We need 120,000 glossy black pupils a year for a toy dog's eyes, and each also has to hold its eye in the head. Heights count from the front of the plush, which is 1.5 mm thick and has a 5.2 mm hole. In front lies a glitter dish with a 1.1 mm floor, a 5.2 mm hole and a pocket 21.4 mm wide. The dish's face belongs to a sphere of 27.7 mm radius that would peak at 5 mm, and the pupil should complete it. Behind the plush is a steel washer, 12 mm across and 0.8 mm thick, with a 5 mm hole; the space is free to 7 mm behind the plush's front. A child may pull with 90 N, and nothing may come off.

The pull decides the back of this part. A 5 mm post goes through dish, plush and washer, and its end is formed with heat into a head 7.5 mm across and 1.5 mm high. 90 N shears that head at 90 / (π × 5 × 1.5) = 3.8 MPa and stretches the cored post at about 6 MPa. No separate fastener can work loose.

Black ABS suits both ends: it takes a gloss from a polished cavity, so the face needs no paint, and it softens evenly for staking. The face is a 21 mm cap of the given sphere, with 0.2 mm of play in the pocket.

A blind core, 2.2 mm across at its end, runs up the post and stops 2.5 mm under the face. It thins the thick centre, which would otherwise sink and spoil the reflection. The gate is low on the edge, where the dish hides it.

CAD program (build123d, mm):

```python
"""Pupil."""

import math
from functools import cache
from build123d import *

PLUSH = 1.5
IRIS_D, PUPIL_D, EYE_HIGH, EYE_RIM, IRIS_FLOOR = 28, 21, 5, 1.2, 1.1
STEM_D = 5
STEM_CORE = 2.2
LOCK_WASHER, STAKE = (12, 0.8), (7.5, 1.5)  # the post is heat-staked behind its washer: 330 N in shear against a pull of 90 N
EYE_GRIP = PLUSH
DRAFT = 1
PIN_DRAFT = 0.55
UP = (Align.CENTER, Align.CENTER, Align.MIN)


def eyeball():
    """Half the section of the whole eye."""
    with BuildSketch(Plane.XZ) as half:
        with BuildLine():
            Polyline((0, EYE_HIGH), (0, 0), (IRIS_D / 2, 0), (IRIS_D / 2, EYE_RIM))
            TangentArc((0, EYE_HIGH), (IRIS_D / 2, EYE_RIM), tangent=(1, 0))
        make_face()
    return half.sketch


def stem(root, grip, staked, core_end):
    """A post with its washer's seat at grip, and the pin that cores it. As moulded it is as much longer as its head takes."""
    neck, (head_d, head_high) = grip + LOCK_WASHER[1], STAKE
    long = neck + head_high * (1 if staked else (head_d ** 2 - STEM_CORE ** 2) / (STEM_D ** 2 - STEM_CORE ** 2))
    with BuildPart() as post:
        add(boss(STEM_D - 2 * long * math.tan(math.radians(PIN_DRAFT)), root, -long, PIN_DRAFT))
        if staked:
            add(ring(head_d, 0, -long, -neck))
        chamfer(post.edges().sort_by(Axis.Z)[0], 0.3)
    return post.part, boss(STEM_CORE, -long, core_end, PIN_DRAFT)


def pupil_body(staked):
    post, core = stem(IRIS_FLOOR, EYE_GRIP, staked, EYE_HIGH - 2.5)
    with BuildPart() as pupil:
        revolve(eyeball(), Axis.Z)
        with Locations((0, 0, IRIS_FLOOR)):
            Cylinder(PUPIL_D / 2, EYE_HIGH, align=UP, mode=Mode.INTERSECT)
        add(post)
        add(core, mode=Mode.SUBTRACT)
    return pupil.part


@cache
def make_pupil():
    return pupil_body(True)


def ring(outer, inner, low, high):
    with BuildPart() as tube:
        with BuildSketch(Plane.XY.offset(low)):
            Circle(outer / 2)
            if inner:
                Circle(inner / 2, mode=Mode.SUBTRACT)
        extrude(amount=high - low)
    return tube.part


def boss(d, root, tip, draft=DRAFT):
    """A round boss, d across at its tip, that widens toward its root."""
    with BuildPart() as cone:
        with Locations(Plane((0, 0, tip), z_dir=(0, 0, root - tip))):
            Cone(d / 2, d / 2 + abs(root - tip) * math.tan(math.radians(draft)), abs(root - tip), align=UP)
    return cone.part


result = make_pupil()
```
